The powered lid of a delivery robot turns in two hinge blocks on a thin rim plate. Under each block a support takes the load down to the deck.

Measured from the hinge axis, rearward positive:
- Top: the rim plate's underside, 42 mm below the axis. The block above has M5 threads at −13 and 37 mm, reached through the 3 mm plate from below.
- Bottom: the deck, 332 mm lower, with 5.5 mm holes at 11 and 23 mm.
- An upright circuit-board carrier rests against the support's rear face at 29 mm, with M4 screws 138 and 182 mm above the deck.
- Just under the rim plate a drain cup stands 5.2 mm outboard of the support's middle plane, and a motor 7.5 mm inboard.
- Load: 31 Nm fore and aft at the top, from a 100 N lean on the open lid. The rim plate keeps the top from shifting in any level direction.
- 600 a year.

Cup and motor leave little width, while fore and aft there is room, and that is where the moment acts. So I make the post from 10 mm 6061-T6 plate standing on edge. The laser cuts the whole outline, and a jig drills and taps the edges.

The head is 63 mm long and 13 mm high. It overhangs front and back, so that a long M5 screw can pass up through each end into the hinge block. The two screws stand 50 mm apart, and 31 Nm loads each with about 620 N.

Below the head the post is 34 mm deep, which gives 31,000 / (10 × 34² / 6) = 16 MPa. The moment falls toward the deck, so the front edge tapers and leaves 24 mm at the foot, with two M5 threads 14.5 mm deep. The rear edge stays straight and upright, because the board carrier needs a true face; it has two M4 threads. Radii of 3 mm ease the corners under the head.

CAD program (CadQuery, mm):

```python
"""Hinge post. A hinge block is screwed to it through the rim plate, so that the lid's weight and a push on the open lid go to the deck.
The origin lies on the hinge axis, in the post's middle plane: x runs rearward, y is up and z lies along the hinge."""

import cadquery as cq

SHEET = 3
DECK_Z = 297
RIM_Z = 632
PITCH = {3: 0.5, 4: 0.7, 5: 0.8, 6: 1, 8: 1.25}
CLEAR = {3: 3.4, 4: 4.5, 5: 5.5, 6: 6.6, 8: 8.4}
HINGE_Z = 674
PILLOW_X = 36
PILLOW_T = 12
PILLOW_BOLTS = (-13, 37)
PILLOW_FOOT_U, HINGE_POST_T, HINGE_POST_HEAD, HINGE_POST_U, HINGE_POST_SCREWS = (-19, 44), 10, 13, (-5, 5, 29), (11, 23)  # the post's front at head and foot, and its back
LIGHT_Z = 460
SHIELD_SCREWS = [(s * (PILLOW_X + PILLOW_T / 2), v) for s in (1, -1) for v in (22, -22)]


def rounded(corners, thickness):
    """A plate, centred on the XY plane, whose corners (u, v, radius) are rounded."""
    plate = cq.Workplane("XY").polyline([c[:2] for c in corners]).close().extrude(thickness / 2, both=True)
    for u, v, r in (c for c in corners if len(c) > 2):
        plate = plate.edges(cq.selectors.NearestToPointSelector((u, v, 0))).fillet(r)
    return plate


def tap(body, plane, d, spots, depth):
    """Blind tapped holes, drilled two pitches deeper than the thread."""
    return (
        body.copyWorkplane(cq.Workplane(plane))
        .pushPoints(spots)
        .cboreHole(d - PITCH[d], d, depth, depth + 2 * PITCH[d])
    )


DECK_TOP = DECK_Z + SHEET
HINGE_POST_TOP, HINGE_POST_FOOT = (cq.Plane((0, z - HINGE_Z, 0), (1, 0, 0), (0, way, 0)) for z, way in ((RIM_Z, 1), (DECK_TOP, -1)))
HINGE_POST_BACK = cq.Plane((HINGE_POST_U[2], LIGHT_Z - HINGE_Z, 0), (0, 1, 0), (1, 0, 0))
HINGE_POST_TAPS = [(HINGE_POST_FOOT, 5, [(u, 0) for u in HINGE_POST_SCREWS], 14.5), (HINGE_POST_BACK, 4, [(v, 0) for _, v in SHIELD_SCREWS[:2]], 9.5)]


def hinge_post_blank():
    (a, b), (head, foot, back), top, low = PILLOW_FOOT_U, HINGE_POST_U, RIM_Z - HINGE_Z, DECK_TOP - HINGE_Z
    neck = top - HINGE_POST_HEAD
    return rounded([(b, top), (a, top), (a, neck, 1), (head, neck, 3), (foot, low), (back, low), (back, neck, 3), (b, neck, 1)], HINGE_POST_T)


post = (
    hinge_post_blank()
    .copyWorkplane(cq.Workplane(HINGE_POST_TOP))
    .pushPoints([(u, 0) for u in PILLOW_BOLTS])
    .hole(CLEAR[5], HINGE_POST_HEAD)
)
for plane, d, spots, depth in HINGE_POST_TAPS:
    post = tap(post, plane, d, spots, depth)

result = post
```
